Inside a dry, sealed housing, a gear motor has to turn a separate output shaft that runs in two bearings of its own. The part joins the two and must not force them into line.

All distances are from the gearbox's face. The motor's 8 mm shaft ends at 20 mm and has a flat, 3 mm from its axis, from 5 mm on. The output shaft, also 8 mm, starts at 20.5 mm and has a 3 mm cross hole at 24.5 mm for a slotted spring pin, ISO 8752, 3 mm by 16 mm long. Its first bearing starts at 29.5 mm. Everything turns inside a tube of 17 mm bore, with an access hole in its side at 12 mm. The torque is 1.5 N m, with peaks of 1.9 N m, in both directions. We need 40,000 a year.

Two bearings hold the output shaft and the gearbox holds its own. A rigid sleeve would make them fight, so only one end of this one may be tight.

It is turned from 6061-T6 bar, 16 mm across and 22.7 mm long, which leaves 0.5 mm to the tube and 0.8 mm to the bearing. The motor's end is reamed to 8 mm. From 20 mm on the bore opens to 8.3 mm, so that the shaft can sit slightly off line and still be driven. The cross hole is drilled 3.8 mm for the same reason. A 3 mm spring pin measures 3.3 to 3.5 mm before it is driven in, and its ends outside the shaft spring back toward that, so in a hole of 3.3 mm they could bind; 3.8 mm leaves them at least 0.3 mm.

An M4 set screw at 12 mm, under the access hole, bears on the motor's flat. At 1.9 N m the edge of its 2.5 mm tip is pushed with 1.9 / 0.00125 = 1.5 kN. Four millimetres of thread carry that at about 60 MPa in shear, well within this alloy.

The part in FreeCAD (millimetres):

```python
"""Coupling. Z runs along the shafts, away from the motor; the gearbox's face lies at Z = 75."""

import FreeCAD as App
import Part
from FreeCAD import Vector

SHAFT_D = 8
PIN_FREE_D = 3.5  # the spring pin: the most it measures before it is driven in
EDGE_BREAK = 0.4
COUPLING_X, COUPLING_D = (81, 103.7), 16
COUPLING_STEP, COUPLING_PLAY = 95, 0.3  # beyond the step its bore and pin hole are at least that much loose: it passes on torque only
SET_SCREW_X = 87
COUPLING_PIN_X = 99.5


def bore(d, mouth, floor):
    """Straight hole."""
    return Part.makeCylinder(d / 2, floor - mouth, Vector(0, 0, mouth))


def cross_hole(z, d, start, end):
    return Part.makeCylinder(d / 2, end - start, Vector(start, 0, z), Vector(1, 0, 0))


coupling = bore(COUPLING_D, *COUPLING_X)
coupling = coupling.cut(bore(SHAFT_D, *COUPLING_X))
coupling = coupling.cut(bore(SHAFT_D + COUPLING_PLAY, COUPLING_STEP, COUPLING_X[1]))
end_edges = [e for e in coupling.Edges if any(abs(e.CenterOfMass.z - z) < 0.001 for z in COUPLING_X)]
coupling = coupling.makeChamfer(EDGE_BREAK, end_edges)
coupling = coupling.cut(cross_hole(COUPLING_PIN_X, PIN_FREE_D + COUPLING_PLAY, -12, 12))
coupling = coupling.cut(cross_hole(SET_SCREW_X, 4, 0, 12))  # M4

result = coupling
Part.show(result)
```
